The owner of a robotic mower takes out its battery through a rear door: this part. Datum: ground below the rear axle's middle; x forward, y left, z up, mm.
1. Opening in the rear body, open below: (±90,120) (±87,196) (±76.5,246.5) as (y,z). The body's face lies near x −95 up to z 196, then slopes to x −45 at z 244.
2. Hinge: fixed lugs 4.4 wide at y ±40.4, holding 3 mm pins at x −44, z 235. It opens by 90 degrees and stops there.
3. Battery bay: mouth 82 wide and open from z 144 to 217, in a plane from (x,z) (−79,142) to (−56,220). A foam gasket round it, 3 thick, pushes back with 25 N at 2.
4. Two 30 N pot magnets, Ø13, faces at (−76,±54,156), hold it by steel discs 1.5 thick.
5. The battery's rear face is at x −82. Its own latch holds it, with a thumb piece that reaches x −85 between y ±10; it must not work loose.
6. Fingers open it from below, without tools. Sun, rain, jets; 20,000 a year.

The magnets must shut the gasket and still let go to a hand. About the hinge they hold 60 N × 79 mm = 4.7 N m, and the gasket takes back about 1.4. Pulled at the lower edge, 115 mm from the hinge, the door opens at roughly 29 N.

It is injection moulded in ASA for the sun, with a 2.5 mm skin that stands 1 mm proud of the body. A shallow finger recess, up to 87 mm wide, marks the upper part.

Inside, a rim follows the bay's mouth and carries the gasket. Each hinge is a fork round the fixed lug, with 3.6 mm holes that turn freely on the pin. The fork's inner arm has a heel that ends the swing at 90 degrees. Two seats take the steel discs, which are glued in. Two ribs end 1 mm behind the battery, on either side of its latch. Should the latch let go, they keep the battery in up to a push of about 46 N (3.3 N m over 72 mm), which opens the door.

The part in FreeCAD (millimetres):

```python
"""Battery hatch."""

import math
import FreeCAD as App
import Part
from FreeCAD import Vector

SKIN = 2.5
WALL = 3.0
PIN_FREE = 3.6
FRAME = {  # the black frame: side profiles of (x, z) by their y
    0: [(-97, 40), (-93, 196), (-45, 244), (-35, 261), (32, 263), (121, 206), (191, 40)],
    40: [(-96, 40), (-92, 196), (-45, 243), (-34, 261), (36, 262), (121, 206), (191, 40)],
    75: [(-95, 40), (-91, 196), (-44, 242), (-30, 257), (48, 257), (121, 206), (191, 40)],
    100: [(-93, 40), (-89, 190), (-45, 237), (-26, 251), (66, 248), (121, 206), (191, 40)],
    122: [(-93, 40), (-89, 187), (-54, 231), (-32, 243), (88, 238), (121, 206), (191, 40)],
    143: [(-94, 40), (-90, 186), (-60, 228), (-38, 241), (104, 236), (121, 206), (191, 40)],
    165: [(-94, 40), (-90, 186), (-60, 228), (-38, 240), (108, 237), (121, 206), (191, 40)],
    192: [(-94, 40), (-90, 186), (-60, 228), (-38, 240), (108, 237), (121, 206), (191, 40)]}
FRAME_RADII = (14, 30, 12, 22, 30)
HATCH = [(90, 120), (87, 196), (74, 243)]  # its edge as (y, z)
HATCH_PIVOT = (-44, 235)
HATCH_HINGE = (40.4, 2.2)
GRIP = [(41, 186), (33, 234)]  # the finger recess in the hatch
RIM_Z = 142
PACK, PACK_X, PACK_Z = (108, 76, 66), 26, 148  # a 20 V slide-on tool pack: sizes, front end, underside
BAY_MOUTH = [(-79, 142), (-56, 220)]
CATCH, CATCH_MAGNET, STRIKE = (-76, 54, 156), (13, 4.5, 1.7), 1.5  # the hatch's pot magnets: face; diameter, height and floor


def slope(degrees):
    return math.tan(math.radians(degrees))


def pairs(points):
    """Each point and its twin on the other side."""
    return [(p[0], s * p[1], *p[2:]) for p in points for s in (-1, 1)]


def both(*shapes):
    return [s for shape in shapes for s in (shape, shape.mirror(Vector(0, 0, 0), Vector(0, 1, 0)))]


def rectangle(x0, x1, y0, y1):
    return [(x0, y0), (x1, y0), (x1, y1), (x0, y1)]


def mitre(a, b):
    """The step that lies 1 from two faces with the normals a and b."""
    return (a + b) * (1 / (1 + a.dot(b)))


def rounded(p, radii):
    """A closed wire through corners, each rounded to its radius."""
    edges, arcs = [], []
    for k, r in enumerate(radii):
        if not r:
            arcs.append([p[k]] * 3)
            continue
        a, b = (p[k - 1] - p[k]).normalize(), (p[(k + 1) % len(p)] - p[k]).normalize()
        half = a.getAngle(b) / 2
        arcs.append((p[k] + a * (r / math.tan(half)), p[k] + (a + b).normalize() * (r / math.sin(half) - r), p[k] + b * (r / math.tan(half))))
    for k, r in enumerate(radii):
        if r:
            edges.append(Part.Arc(*arcs[k]).toShape())
        edges.append(Part.LineSegment(arcs[k][2], arcs[(k + 1) % len(p)][0]).toShape())
    return Part.Wire(edges)


def grown(corners, radii, by, z):
    """The wire of a plan at height z, moved outward."""
    p = [Vector(*c) for c in corners]
    radii = radii if isinstance(radii, (list, tuple)) else [radii] * len(p)
    hand = math.copysign(1, sum(p[k - 1].cross(p[k]).z for k in range(len(p))))
    out = [(p[k] - p[k - 1]).cross(Vector(0, 0, hand)).normalize() for k in range(len(p))]
    turns = [(out[k], out[(k + 1) % len(p)]) for k in range(len(p))]
    return rounded([v + mitre(a, b) * by + Vector(0, 0, z) for v, (a, b) in zip(p, turns)],
                   [r and max(r + by * math.copysign(1, a.cross(b).z * hand), 0.3) for r, (a, b) in zip(radii, turns)])


def prism(corners, root, tip, draft, plane, radii=0, grow=0.0):
    """A plan drawn from its root to its tip, where it is smaller by the draft."""
    base = grown(corners, radii, grow, root)
    if draft:
        end = grown(corners, radii, grow - abs(tip - root) * slope(draft), tip)
        solid = Part.makeLoft([base, end], True, True)
    else:
        solid = Part.Face(base).extrude(Vector(0, 0, tip - root))
    return solid.transformed(plane.toMatrix())


def peg(x, y, root, tip, d, plane, draft=0.6):
    """A boss or hole, d across at its tip."""
    at, way, length = Vector(x, y, root), Vector(0, 0, tip - root), abs(tip - root)
    if draft:
        solid = Part.makeCone(d / 2 + length * slope(draft), d / 2, length, at, way)
    else:
        solid = Part.makeCylinder(d / 2, length, at, way)
    return solid.transformed(plane.toMatrix())


def bore(x, y, z0, z1, d, plane):
    return peg(x, y, z0, z1, d, plane, 0)


def rib(a, b, root, tip, plane, thick=1.6, draft=0.6):
    """A rib from a to b in plan, that thick at its tip."""
    a, b = Vector(*a), Vector(*b)
    side = (b - a).normalize().cross(Vector(0, 0, thick / 2))
    return prism([a - side, a + side, b + side, b - side], tip, root, -draft, plane)


def beyond(point, normal):
    """All that lies past a plane."""
    place = App.Placement(point, App.Rotation(Vector(0, 0, 1), normal))
    return Part.makeBox(2000, 2000, 1000, Vector(-1000, -1000, 0)).transformed(place.toMatrix())


SIDE = App.Placement(Vector(0, 0, 0), App.Rotation(Vector(1, 0, 0), 90))  # (x, z) as seen from the right; heights run to the right
FRONT = App.Placement(Vector(0, 0, 0), App.Rotation(Vector(1, 1, 1), 120))  # (y, z) as seen from the front; heights run forward


def across(profile, y0, y1, radii=0):
    return prism(profile, -y0, -y1, 0, SIDE, radii)


def upright(half):
    """An outline across the mower, from the (y, z) of its left side listed upward."""
    return [*half, *((-y, z) for y, z in half[::-1])]


def smoothed(points):
    """Points on the cubic B-spline that a profile spans, three to a step."""
    p = [Vector(*v) for v in points]
    p = [p[0] * 2 - p[1], *p, p[-1] * 2 - p[-2]]

    def blend(a, b, c, d, t):
        return (a * (1 - t) ** 3 + b * (3 * t ** 3 - 6 * t * t + 4) + c * (1 + 3 * t * (1 + t - t * t)) + d * t ** 3) * (1 / 6)

    return [blend(*p[k:k + 4], j / 3) for k in range(len(p) - 3) for j in range(3)] + [p[-2]]


def tail(wall=0.0):
    """The rear and both arches, before their sides are trimmed."""
    rows = [[(x, s * y, z) for x, z in profile] for s in (-1, 1) for y, profile in sorted(FRAME.items(), reverse=s < 0) if y or s > 0]
    rows = list(zip(*map(smoothed, zip(*rows))))
    wires = []
    for i, row in enumerate(rows):
        points = []
        for k, p in enumerate(row):
            along = rows[min(i + 1, len(rows) - 1)][k] - rows[max(i - 1, 0)][k]
            normals = [(row[j + 1] - row[j]).cross(along).normalize() for j in (k - 1, k) if 0 <= j < len(row) - 1]
            flats = [Vector(n.x, 0, n.z) for n in normals]
            lengths = [f.Length for f in flats]
            units = [Vector(f).normalize() for f in flats]
            if len(flats) > 1:
                step = mitre(units[0], units[1]) * (2 / (lengths[0] + lengths[1]))
            else:
                step = mitre(units[0], Vector(0, 0, 1))
            points.append(p - step * wall)
        wires.append(rounded(points, [0, *(r - wall * (k != 1) for k, r in enumerate(FRAME_RADII)), 0]))
    return Part.makeLoft(wires, True, False, False, 8)


def hatch_outline():
    return prism(upright(HATCH), -28, -120, 0.6, FRONT, (0, 20, 8, 8, 20, 0), 0.3)


def bay_mouth(ahead=0.0):
    """The plane in which the battery bay ends, as a point and the normal that runs forward."""
    (x0, z0), (x1, z1) = BAY_MOUTH
    normal = Vector(z1 - z0, 0, x0 - x1).normalize()
    return Vector(x0, 0, z0) + normal * ahead, normal


def bay_outline():
    return rectangle(-PACK[1] / 2 - 2, PACK[1] / 2 + 2, RIM_Z + WALL, PACK_Z + PACK[2] + 2)


def grip_pocket(wall=0.0):
    (x0, z0), (x1, z1) = FRAME[0][1:3]
    out = Vector(z0 - z1, 0, x1 - x0).normalize()
    pocket = prism(upright(GRIP), -30, -130, -3, FRONT, (0, 8, 8, 0), wall)
    return pocket.common(beyond(Vector(x0, 0, z0) - out * (2.5 + wall), out))


def make_hatch():
    (x, z), (middle, half) = HATCH_PIVOT, HATCH_HINGE
    hatch = tail(-1.0).common(hatch_outline())
    room = tail(SKIN - 1).cut(grip_pocket(SKIN))
    # The rim that carries the gasket, forked hinge lugs, seats for the strikes and buffers for the pack
    rim = prism(bay_outline(), -50, -100, -0.6, FRONT, 4, SKIN)
    rim = rim.cut([prism(bay_outline(), -49, -101, 0.6, FRONT, 4, 0.5), beyond(*bay_mouth(-2))])
    eye = across([(x + 3.6, z - 3.6), (x + 3.6, z + 3.6), (x - 6, z + 4), (x - 14, z - 4.2)], 30, 50, (3.4, 3.4, 0, 0))
    heel = across([(x + 14, z - 3.6), (x + 12, z + 7.2), (x, z + 7.5), (x - 14, z - 4)], 30, 50, (1, 4, 0, 0))  # it ends the opening
    lugs = both(*(side.common(prism(rectangle(y0, y0 + thick, 220, 250), tip, x - 20, -0.55, FRONT))
                  for side, y0, thick, tip in ((heel, middle - half - 4.5, 3.8, x + 15), (eye, middle + half + 0.6, 3, x + 4))))
    face, d = CATCH[0] - 0.5, CATCH_MAGNET[0]
    seats = [peg(y, h, -100, face, d + 2.4, FRONT) for _, y, h in pairs([CATCH])]
    buffers = [rib((y, 158), (y, 178), -100, PACK_X - PACK[0] - 1, FRONT, 1.4) for y in (-20, 20)]
    hatch = hatch.cut([room.cut([rim, *lugs, *seats, *buffers]), grip_pocket()])
    for start, end in ((-middle - 7, 7.2 - middle), (middle - 7.2, middle + 7)):
        hatch = hatch.cut(bore(x, z, start, end, PIN_FREE, SIDE))
    return hatch.cut([cut for _, y, h in pairs([CATCH])
                      for cut in (bore(y, h, face + 1, CATCH[0] - STRIKE, d + 0.1, FRONT), peg(y, h, -70, -90, d - 2.8, FRONT))])


result = make_hatch()
Part.show(result)
```
